In a servo's gear train this pinion carries a pressed-on brass wheel and drives the next gear. Heights are from its lower end.

- It turns freely on a fixed 2 mm hardened pin, which is pushed in from above.
- The brass wheel, 1.2 mm thick, takes the lowest 1.2 mm and must be locked to it.
- Driven gear: 48 teeth, module 0.3, 20°, shift −0.5, 9 mm away, from height 1.6 to 2.9. Reduction 4:1.
- Another gear on the same pin starts at height 3.3.
- An output wheel 17 mm across turns on an axis 10.75 mm away, with its underside at height 3.35.
- Worst torque 0.083 N·m; up to 7,900 rpm.
- Greased; 30,000 needed a year.

Twelve teeth of module 0.3 on a 2 mm pin leave little metal under the roots. A profile shift of +0.5 raises the roots and leaves 0.57 mm down to the bore; without it there would be 0.42 mm.

The tooth load is 0.083/0.0018 = 46 N at high speed, so the piece is 16MnCr5, case-hardened. It is turned, reamed to 2.02 mm and hobbed straight through its 3.25 mm length, with no shoulder in the hob's way.

The lowest 1.2 mm of the teeth is turned down to 3.8 mm. The shortened teeth act as a spline for the brass wheel, and the full teeth above form its stop. The top 0.4 mm is turned down too: full tips, 4.44 mm across, would pass the output wheel's tips within 0.03 mm in plan. That leaves full teeth from 1.2 to 2.85 mm, of which 1.25 mm meets the driven gear. The bore's upper mouth is chamfered for the pin.

The part in FreeCAD (millimetres):

```python
"""First pinion. Its teeth are turned down where the soft brass wheel is pressed on, and where the output wheel's tips pass. The pin enters from above."""

import math
import FreeCAD as App
import Part
from FreeCAD import Vector

FLOOR = 0.8
LEAD_IN = 0.3
polar = lambda r, degrees: Vector(r * math.cos(math.radians(degrees)), r * math.sin(math.radians(degrees)), 0)
RIM_SHIFT = 0.5
SHORT = 0.9
TEETH_1 = 12
GEAR_BORE = 2.02  # too small to grind, so it is reamed before hardening, which moves it by microns
BUSH_L = 2
STUB_D = 3.8  # the first pinion's teeth are turned down to this: below as a spline for its wheel, above to clear the output wheel
FACE_1 = 1.2
FACE_2 = 1.3
THRUST_PLAY, GEAR_GAP = 0.05, 0.4  # under each gear, and between gears that overlap: each pin's gears have 0.2 of end play, and meet a thrust face first
DECK_Z = 3.8
RELIEF = 0.2
BUSH_Z = DECK_Z + FLOOR
GEAR_1_Z = BUSH_Z + BUSH_L + THRUST_PLAY
GEAR_2_Z = GEAR_1_Z + FACE_1 + GEAR_GAP
GEAR_3_Z = GEAR_2_Z + FACE_2 + GEAR_GAP
PINION_1_L = GEAR_3_Z - THRUST_PLAY - GEAR_1_Z


def teeth(module, count, shift, pressure=20, backlash=0.02, addendum=1, dedendum=1.25):
    """The outline of involute teeth, with a tooth on +x."""
    pressure = math.radians(pressure)
    pitch_r = module * count / 2
    base = pitch_r * math.cos(pressure)
    tip = module * (count / 2 + addendum + shift)
    root = module * (count / 2 - dedendum + shift)
    thickness = module * (math.pi / 2 + 2 * shift * math.tan(pressure)) - backlash
    involute = lambda a: math.tan(a) - a
    half = lambda r: math.degrees(thickness / 2 / pitch_r + involute(pressure) - involute(math.acos(min(base / r, 1))))
    heel = half(base)  # where the flank meets the root circle
    middle, step = (base + tip) / 2, 360 / count
    edges = []
    for a in (k * step for k in range(count)):
        edges.append(Part.LineSegment(polar(root, a - heel), polar(base, a - heel)).toShape())
        edges.append(Part.Arc(*(polar(r, a - half(r)) for r in (base, middle, tip))).toShape())
        edges.append(Part.Arc(*(polar(tip, a + k * half(tip)) for k in (-1, 0, 1))).toShape())
        edges.append(Part.Arc(*(polar(r, a + half(r)) for r in (tip, middle, base))).toShape())
        edges.append(Part.LineSegment(polar(base, a + heel), polar(root, a + heel)).toShape())
        edges.append(Part.Arc(*(polar(root, a + t) for t in (heel, step / 2, step - heel))).toShape())
    return Part.Face(Part.Wire(edges))


pinion = teeth(0.3, TEETH_1, RIM_SHIFT, addendum=SHORT).extrude(Vector(0, 0, PINION_1_L))

# The turned envelope: a relieved stub below, full teeth between, and a stub above
relief = Part.makeCone(STUB_D / 2 - RELIEF, STUB_D / 2, RELIEF)
stub = Part.makeCylinder(STUB_D / 2, PINION_1_L - RELIEF, Vector(0, 0, RELIEF))
collar = Part.makeCylinder(STUB_D, PINION_1_L - GEAR_GAP - FACE_1, Vector(0, 0, FACE_1))
turned = relief.multiFuse([stub, collar])
# its seam lies in a gap between teeth, so that no tooth's face is split
turned = turned.rotated(Vector(0, 0, 0), Vector(0, 0, 1), 180 / TEETH_1)
pinion = pinion.common(turned)

pinion = pinion.cut(Part.makeCylinder(GEAR_BORE / 2, PINION_1_L))
# The cone that chamfers the mouth of the bore
lead_in = Part.makeCone(GEAR_BORE / 2, GEAR_BORE / 2 + LEAD_IN, LEAD_IN, Vector(0, 0, PINION_1_L - LEAD_IN))
pinion = pinion.cut(lead_in)

result = pinion
Part.show(result)
```
